Six small planet gears go into each arm-support exoskeleton, three in each shoulder drive: 600 a year.

Each runs between a sun of 18 teeth and a fixed ring of 72, module 0.8, 20° pressure angle, with its axis 18 mm from the sun's. It turns on a fixed, hardened 4 mm pin that stands 4.4 mm out of the carrier. Between the carrier's face and the gearbox cover there are 4.9 mm, and a 0.5 mm shim lies on the carrier's side.

At the motor's limit the pin carries 222 N, half from each mesh, and the load reverses with the arm's movement. Speed on the pin is about 450 rpm. The room is closed and greased.

The sun and the ring settle the tooth count: (72 − 18) / 2 = 27 teeth, 23.2 mm over the tips. Width, bearing and steel are left to choose.

With the shim in place 4.4 mm remain, so the gear is 4 mm wide. Each mesh carries 111 N, and the tooth root sees 111 / (4 × 0.8 × 0.35) = 99 MPa. That is modest for 42CrMo4. I harden it to 52 HRC mainly against wear.

Drawn needle bearings for a 4 mm pin are usually 8 mm long, which is too long here. A lined plain bush 4 mm long does the job: 222 / (4 × 4) = 14 MPa at under 0.1 m/s. The bore is therefore 5.5 mm, to take the bush as a press fit.

The blank is turned, the teeth are hobbed slightly thin for backlash, and the bore is ground after hardening, which would otherwise leave it out of true. Both faces are plain.

CAD program (build123d, mm):

```python
"""First planet, about its own axis. z points from the carrier to the cover: the carrier's face lies at z = 30.8, the cover at z = 35.7."""

import math
from build123d import *

MODULE = 0.8
BACKLASH = 0.06
PLANET_TEETH = {1: 27, 2: 24}
PLANET_Z = {1: (31.3, 35.3), 2: (18.3, 26.3)}
PLANET_BORE = {1: 5.5, 2: 10}
ORIGIN = ((0, 0),)


def sin(degrees):
    return math.sin(math.radians(degrees))


def cos(degrees):
    return math.cos(math.radians(degrees))


def polar(r, angle, about=(0, 0)):
    return about[0] + r * cos(angle), about[1] + r * sin(angle)


def around(r, angles, about=(0, 0)):
    return [polar(r, angle, about) for angle in angles]


def pad(sketch, z0, z1, on=Plane.XY, mode=Mode.ADD):
    return extrude(on.offset(min(z0, z1)) * sketch, amount=abs(z1 - z0), dir=on.z_dir, mode=mode)


def rod(d, z0, z1, spots=ORIGIN, on=Plane.XY, mode=Mode.ADD):
    with Locations([on.location * Pos(x, y, (z0 + z1) / 2) for x, y in spots]):
        Cylinder(d / 2, abs(z1 - z0), mode=mode)


def bore(d, z0, z1, spots=ORIGIN, on=Plane.XY):
    rod(d, z0, z1, spots, on, Mode.SUBTRACT)


def flank(teeth, ring=False, count=3):
    """Radius and half the tooth's angle along a 20 degree involute, root to tip; for the ring, of the gap between its teeth."""
    pitch = MODULE * teeth / 2
    base, root, tip = pitch * cos(20), pitch - MODULE * (1 if ring else 1.25), pitch + MODULE * (1.25 if ring else 1)
    involute = lambda r: math.tan(math.acos(base / r)) - math.acos(base / r)
    half = lambda r: math.degrees((math.pi * MODULE / 2 + (BACKLASH if ring else -BACKLASH)) / (2 * pitch) + involute(pitch) - involute(r))
    start = max(base, root)
    return [(root, half(start))] * (root < base) + [(r, half(r)) for r in (start + (tip - start) * (k / (count - 1)) ** 1.3 for k in range(count))]


def toothed(teeth, ring=False):
    marks, edges = flank(teeth, ring), []
    for middle in (360 * k / teeth for k in range(teeth)):
        up, down = ([polar(r, middle + way * half) for r, half in marks] for way in (-1, 1))
        rising = [Edge.make_line(*up[:2]) for _ in marks[3:]] + [Edge.make_three_point_arc(*up[-3:])]
        falling = [Edge.make_three_point_arc(*down[:-4:-1])] + [Edge.make_line(*down[1::-1]) for _ in marks[3:]]
        gap = around(marks[0][0], (middle + 180 / teeth, middle + 360 / teeth - marks[0][1]))
        edges += [*rising, Edge.make_three_point_arc(up[-1], polar(marks[-1][0], middle), down[-1]), *falling, Edge.make_three_point_arc(down[0], *gap)]
    return Face(Wire(edges))


stage = 1

with BuildPart() as wheel:
    pad(toothed(PLANET_TEETH[stage]), *PLANET_Z[stage])
    bore(PLANET_BORE[stage], *PLANET_Z[stage])

result = wheel.part
```
